A whisk for cream and batter is made of wire loops in four sets of three, and this loop belongs to the innermost set. Its two ends enter holes of 3.2 mm diameter, 10 mm deep and 104 mm apart, in the underside of a hub. The three loops of the set stand side by side, 11 mm apart. Under the middle of the hub, the next set's wires cross with their tops 210 mm below its underside. That set is turned by 45° from this one, and its loops differ only in a straight 6 mm longer below each belly and one 2.9 mm shorter across the bottom. The whisk spins at up to 353 rpm while its axis circles the bowl's at 44 mm; the bowl's inside radius is 158.8 mm, and from 81 mm below the hub's underside its wall curves in, with the same radius. The loop touches food and is washed daily. At three in each mixer, 4,500 are made a year.

The loop should fill the bowl without touching the bowl or the loops beneath it. I bend it in one plane from 3.2 mm wire of 304 stainless, which fits the hub's holes.

Each end is straight for 12 mm, so 10 mm sit in the hub and the first bend starts just outside. From there the wire runs outward, round a belly of 75 mm radius, and in along an arc of 130 mm to a short straight across the bottom.

Under the middle of the hub its underside is 207.5 mm down, 2.6 mm above the next set. The tightest places are beside the middle: 11 mm along its bottom, each outer loop crosses the next set's middle loop, which has already begun to rise there, and clears it by only 0.55 mm. Bending scatter can use that up, so once the loops are fixed in the hub, every crossing is checked, and wires that touch are set apart by hand. The outer loops of the set reach 106.7 mm from the whisk's axis, so a straight wall would leave 158.8 − 44 − 106.7 = 8.1 mm. The bowl already curves in at that height, which leaves 7.3 mm. The tightest bend has a radius of 7 mm at the wire's middle, about twice its diameter.

The part in OpenSCAD (millimetres):

```openscad
// Whisk loop D, of the innermost set. Its ends are at z = 0, 10 mm above the hub's underside, and it hangs down from there.

$fn = 96;

LOOP_D = 3.2;
LOOP_HALF = 52;
LOOP_GRIP = 10;
LOOP_SETS = 4;
LOOP_STEP = 6;
LOOP_CHAMFER = 0.4;
BEND_STEP = 1; // degrees between the rings of a bend

// The place [x, z, heading] after a move: a length, or a bend [angle, r].
function advance(at, move) =
    let (
        bend = is_list(move),
        angle = bend ? move[0] : 0,
        chord = bend ? 2 * move[1] * sin(abs(angle) / 2) : move,
        way = at[2] + angle / 2
    )
    [at[0] + chord * cos(way), at[1] + chord * sin(way), at[2] + angle];

// The centre line of a bent wire in the XZ plane; a positive bend turns from +x toward +z.
function wire_path(moves, at = [0, 0, 0], i = 0) =
    i == len(moves) ? [at] :
    let (
        move = moves[i],
        n = is_list(move) ? ceil(abs(move[0]) / BEND_STEP) : 1
    )
    concat(
        [at],
        n > 1 ? [for (s = [1 : n - 1]) advance(at, [move[0] * s / n, move[1]])] : [],
        wire_path(moves, advance(at, move), i + 1)
    );

// Down, out, round the belly, which follows the bowl, and straight across the bottom; each set is a step shorter.
function loop_moves(k) =
    let (
        side = [LOOP_GRIP + 2, [42, 7], 47, [-56, 75], 20 - k * LOOP_STEP, [-59, 130], 2, [-17, 12]],
        path = wire_path(side, [LOOP_HALF, 0, -90]),
        across = 2 * path[len(path) - 1][0]
    )
    concat(side, [across], [for (i = [len(side) - 1 : -1 : 0]) side[i]]);

// A round wire along the path, with both ends chamfered.
module wire(path, d, chamfer) {
    r = d / 2;
    last = len(path) - 1;
    rings = concat(
        [[path[0], r - chamfer], [advance(path[0], chamfer), r]],
        [for (i = [1 : last - 1]) [path[i], r]],
        [[advance(path[last], -chamfer), r], [path[last], r - chamfer]]
    );
    n = $fn;
    end = (len(rings) - 1) * n;

    points = [
        for (ring = rings, j = [0 : n - 1])
            let (at = ring[0], a = 360 * j / n, u = ring[1] * cos(a))
            [at[0] - u * sin(at[2]), ring[1] * sin(a), at[1] + u * cos(at[2])]
    ];
    sides = [
        for (i = [0 : len(rings) - 2], j = [0 : n - 1])
            let (next = (j + 1) % n)
            [(i + 1) * n + next, (i + 1) * n + j, i * n + j, i * n + next]
    ];
    caps = [
        [for (j = [n - 1 : -1 : 0]) j],
        [for (j = [0 : n - 1]) end + j]
    ];
    polyhedron(points = points, faces = concat(sides, caps), convexity = 6);
}

module whisk_loop(k) {
    wire(wire_path(loop_moves(k), [LOOP_HALF, 0, -90]), LOOP_D, LOOP_CHAMFER);
}

whisk_loop(LOOP_SETS - 1);
```
